A cleaning pad is turned at about 75 rpm by a worm at 5,600 rpm, and this wheel sits between them on the pad's shaft. The worm is brass, single start, right hand, 9.6 mm outside and 8 mm at the pitch line, with a lead of 2.53 mm, a 20° pressure angle and a thread 0.96 mm thick; its axis crosses 34.2 mm from the shaft's. The shaft is stainless, 7.94 mm at a straight-knurled seat. Measured from the worm's axis height, bush flanges lie 4.5 mm below and 2.4 mm above. The housing leaves a radius of 31.4 mm. Peak torque is 2.1 N m, in grease, and the drive should run quietly. Make 100,000 a year.

The speeds ask for 75 to 1, so a single-start worm needs 75 teeth. At its lead the pitch radius is 30.15 mm and the tip 30.95 mm, inside the housing's 31.4.

Acetal runs quietly on greased brass. At 2.1 N m the teeth see 2.1 / 0.0302 = 70 N, so they take most of the pitch: 1.43 mm thick, with 0.13 mm of backlash where the pitch lines touch, and 0.17 mm with the axes 34.2 mm apart. They lean 5.74° to match the worm. The worm's outside cuts the tip circle over 7.1 mm, so a rim 7 mm wide spans nearly all of it. The teeth aren't throated, so when new they touch the worm only near the middle; the rest of the width backs them in bending.

The blank is moulded straight onto the knurl, which carries the torque without a key. The teeth are then hobbed while the shaft turns on its journals, so shrinkage doesn't make them run out.

A 1.8 mm web with six ribs joins hub and rim, which keeps sections thin for moulding. The 13 mm hub reaches from 4.5 mm below to 2 mm above, and so leaves 0.4 mm of end play between the bushes.

The model, in CadQuery:

```python
"""Worm wheel. Helical, right hand, at the worm's lead angle."""

import math
import cadquery as cq

DRAFT = 1
WALL, THIN, RIB = 2, 1.5, 1.2  # ribs' depth, housing's floor, ribs' thickness
WORM_Z = 33
MODULE, TEETH, PRESSURE_ANGLE, BACKLASH = 0.8, 75, 20, 0.13
THICKEN = 0.3  # tooth thickness that the brass worm gives up to the acetal wheel
WORM_PITCH_D = 8
LEAD_ANGLE = math.degrees(math.asin(MODULE / WORM_PITCH_D))
LEAD = math.pi * MODULE / math.cos(math.radians(LEAD_ANGLE))
GEAR_R = TEETH * LEAD / math.pi / 2
GEAR_W, GEAR_RIM_R, GEAR_WEB, GEAR_HUB_D, GEAR_HUB_TO, GEAR_RIBS = 7, 27, 1.8, 13, 2, 6
CASE_Z = 25
BUSH_FLANGE = 2
GEAR_HUB_FROM = CASE_Z + THIN + BUSH_FLANGE - WORM_Z  # down to the lower bush's flange
SHAFT_D = 7.94


def tan(angle):
    return math.tan(math.radians(angle))


def polar(radius, angle):
    return radius * math.cos(math.radians(angle)), radius * math.sin(math.radians(angle))


def turned(*profile):
    """An outline of (radius, z) revolved about z."""
    return cq.Workplane("XZ").polyline(profile).close().revolve(360, (0, 0, 0), (0, 1, 0))


def worm_wheel_blank():
    """As moulded on its shaft; z = 0 is the middle of the rim."""
    r, h = GEAR_R + MODULE, GEAR_W / 2
    lean, hub, bore = h * tan(DRAFT), GEAR_HUB_D / 2, SHAFT_D / 2
    blank = turned((bore, GEAR_HUB_FROM), (hub, GEAR_HUB_FROM), (hub + lean, -GEAR_WEB / 2), (GEAR_RIM_R - lean, -GEAR_WEB / 2), (GEAR_RIM_R, -h),
                   (r - lean, -h), (r, 0), (r - lean, h), (GEAR_RIM_R, h), (GEAR_RIM_R - lean, GEAR_WEB / 2), (hub, GEAR_WEB / 2),
                   (hub, GEAR_HUB_TO), (bore, GEAR_HUB_TO))
    ribs = (
        cq.Workplane("XY", origin=(0, 0, -GEAR_WEB / 2))
        .polarArray((hub + GEAR_RIM_R) / 2, 0, 360, GEAR_RIBS)
        .rect(GEAR_RIM_R - hub + 1, RIB)
        .extrude(-WALL)
    )
    return blank.union(ribs)


pressure = math.atan(tan(PRESSURE_ANGLE) / math.cos(math.radians(LEAD_ANGLE)))
base, root, tip = GEAR_R * math.cos(pressure), GEAR_R - 1.25 * MODULE, GEAR_R + MODULE


def flank(r, side):
    roll = math.acos(base / r)
    half = (LEAD / 2 + THICKEN - BACKLASH) / (2 * GEAR_R) + math.tan(pressure) - pressure - math.tan(roll) + roll
    return polar(r, 180 / TEETH + side * (180 / TEETH - math.degrees(half)))


twist = math.degrees(GEAR_W * tan(LEAD_ANGLE) / GEAR_R)
section = (
    cq.Workplane("XY")
    .moveTo(*flank(root, 1))
    .threePointArc(flank(GEAR_R, 1), flank(tip + 0.1, 1))
    .lineTo(*flank(tip + 0.1, -1))
    .threePointArc(flank(GEAR_R, -1), flank(root, -1))
    .close()
    .val()
)
gap = cq.Solid.makeLoft(
    [section.moved(cq.Location((0, 0, s * GEAR_W), (0, 0, 1), s * twist)) for s in (-0.55, 0.55)],
    True,
)
gaps = cq.Workplane("XY").polarArray(0, 0, 360, TEETH).eachpoint(lambda loc: gap.moved(loc))

result = worm_wheel_blank().cut(gaps)
```
